- Purpose: the tread of a guide wheel on a floating pool robot. It touches tiles, liner or painted concrete and must roll along them without leaving marks.
- It sits on an acetal hub that is 39 mm in diameter and 11 mm high. Round the hub's middle runs a rib 2 mm wide and 1.2 mm high.
- The hub turns on an upright axis in a slot of the hull. The slot leaves a free radius of 26.5 mm.
- The wheel must reach at least 25 mm from its axis, so that it meets the wall before the hull does.
- Load: 4 N steady against the wall; bumps from 6.5 kg at 0.15 m/s.
- Sun and chlorinated or salt water.
- Four to a robot, 80,000 a year.

A tyre stretched on by hand could creep off, and 80,000 a year is too many to glue. So the tyre is injected round the hub, in TPU, which is soft enough for tiles and flows in an ordinary mould. It closes over the hub's rib and is held by shape, with no need for a bond.

The outside diameter is 51 mm. That reaches 25.5 mm from the axis and leaves 1 mm to the slot. Under the teeth there are 4 mm of TPU, or 2.8 mm over the rib, to take the bumps.

The tread has 28 teeth, 2 mm high, so that it grips a wet wall and turns instead of sliding. Each tooth is about 3.8 mm wide at its root and 2.7 mm at its tip, so it leans without folding over. The teeth run straight across the width with 0.6° of draft, and leave the mould in one pull. The gate is on a tooth.

The part in CadQuery (millimetres):

```python
"""Wheel tyre."""

import math
import cadquery as cq

CORE_DRAFT = 0.6  # degrees, on the tread
WHEEL_D, WHEEL_T, WHEEL_TEETH, WHEEL_TOOTH_H, HUB_D = 51, 11, 28, 2, 39


def tan(degrees):
    return math.tan(math.radians(degrees))


def corners(outline, inset):
    """The corners of a counter-clockwise outline, moved in by inset."""
    flat = [cq.Vector(*p) for p in outline]
    moved = []
    for before, here, after in zip(flat[-1:] + flat, flat, flat[1:] + flat[:1]):
        a, b = (here - before).normalized(), (after - here).normalized()
        inward = cq.Vector(-a.y - b.y, a.x + b.x) * (1 / (1 + a.dot(b)))
        p = here + inward * inset
        moved.append((p.x, p.y))
    return moved


def hub_rim():
    """The hub's rim in section: a rib round its middle keys the tyre."""
    r, mid = HUB_D / 2, WHEEL_T / 2
    return [(r - 0.1, 0), (r, mid - 1), (r + 1.2, mid - 1), (r + 1.2, mid + 1), (r, mid + 1), (r - 0.1, WHEEL_T)]


tip, step = WHEEL_D / 2, math.radians(360 / WHEEL_TEETH)
tooth = ((tip - WHEEL_TOOTH_H, -0.36), (tip, -0.24), (tip, 0.24), (tip - WHEEL_TOOTH_H, 0.36))
tread = [
    (r * math.cos((k + share) * step), r * math.sin((k + share) * step))
    for k in range(WHEEL_TEETH)
    for r, share in tooth
]

hub = (
    cq.Workplane("XZ")
    .polyline([(0, 0), *hub_rim(), (0, WHEEL_T)])
    .close()
    .revolve(360, (0, 0, 0), (0, 1, 0))
)
tyre = (
    cq.Workplane("XY")
    .polyline(tread)
    .close()
    .workplane(offset=WHEEL_T)
    .polyline(corners(tread, WHEEL_T * tan(CORE_DRAFT)))
    .close()
    .loft(ruled=True)
    .cut(hub)
)

result = tyre
```
